Pressing a lock plate turns this long part 35 degrees clockwise, seen from the front, through a lever with a 16.2 mm square hole, and it must turn a second lever that slides along it with a breaker truck over 612 mm. Distances run rearward from the panel's face: the panel is 3 mm thick with a 12.3 mm hole as the front bearing, the lock plate passes 8.3 mm in front, the first lever sits at 18 to 23, and the second lever's hub, with a 16.3 mm square bore, spans 159 to 205 at the start. An 8 mm gate plate on the truck, with a 17.3 mm square hole set at the turned angle, must let the part turn back only when the plate's middle is within 2 mm of 62 or 674; end play is 0.5 mm, a 150 N push against a blocked lever gives 3.3 N m, nothing may reach beyond 1,000, and 1,000 pieces a year are needed.

The shaft has to carry a 35 degree turn to a lever that travels, and be free to turn back at two places only. Bright 16 mm square S355 bar drives sliding hubs without keys, so it is sawn to length and only its ends and waists are turned. At the far end of travel 3.3 N m twists it about 0.2 degrees, so the second lever follows the first.

At 62 and 674 mm the square is turned down to 15.5 mm for 9 mm, which can rotate inside the gate's 17.3 mm hole. The waist is 1 mm longer than the gate is thick, and its 45 degree cones add 0.9 mm, so the shaft is free within 1.4 mm of the waist's middle. The end play lets the waists shift 0.5 mm rearward, so the shaft can turn back only within 1.9 mm of 62 and 674. With 10 mm waists it could still turn back with the gate 2.4 mm past them, which is 0.4 mm too far.

A 12 mm journal runs in the panel. The square's shoulder behind and a clip in a 9 mm groove in front hold the shaft endways. It ends at 868 mm, past the hub's last position at 817, with a tapered tip that eases it into gate and hub.

The model, in build123d:

```python
"""Interlock shaft."""

from build123d import *

SHEET = 3
THICK = 8
LOOSE_PLAY = 0.5
TURNED_PLAY = 0.05
LEAD_IN = 0.8
STROKE = 612
SLEEVE_END = 58
SHAFT_W = 16
SHAFT_END = 868
SHAFT_JOURNAL, SHAFT_FRONT = 12, -4
WAIST_D, WAIST_L, WAIST_RISE = 15.5, 9, 4  # short enough to allow for the end play
WAIST_YS = (SLEEVE_END + THICK / 2, SLEEVE_END + THICK / 2 + STROKE)
WAIST_RUN = WAIST_L / 2 + WAIST_RISE
WAIST = [(WAIST_D / 2 + WAIST_RISE, -WAIST_RUN), (WAIST_D / 2, -WAIST_L / 2), (WAIST_D / 2, WAIST_L / 2), (WAIST_D / 2 + WAIST_RISE, WAIST_RUN)]
SHAFT_CLIP = (9, 18.5, 1.1, 7.5)  # DIN 6799: bore, outside, height, gap
UP = (Align.CENTER, Align.CENTER, Align.MIN)


def barrel(d, start, end, mode=Mode.ADD):
    """A length of one diameter along z."""
    with Locations((0, 0, start)):
        Cylinder(d / 2, end - start, align=UP, mode=mode)


with BuildPart() as shaft:
    groove, _, clip, _ = SHAFT_CLIP
    with Locations((0, 0, SHEET)):
        Box(SHAFT_W, SHAFT_W, SHAFT_END - SHEET, align=UP)
    barrel(SHAFT_JOURNAL, -LOOSE_PLAY, SHEET)
    barrel(groove, SHAFT_FRONT, 0)
    barrel(SHAFT_JOURNAL, SHAFT_FRONT, -LOOSE_PLAY - clip - TURNED_PLAY)
    chamfer(shaft.edges().sort_by(Axis.Z)[0], LEAD_IN)
    with BuildSketch(Plane.XZ), Locations(*[(0, y) for y in (*WAIST_YS, SHAFT_END + WAIST_L / 2)]):  # the last is a lead-in
        Polygon(*WAIST, align=None)
    revolve(axis=Axis.Z, mode=Mode.SUBTRACT)

result = shaft.part
```
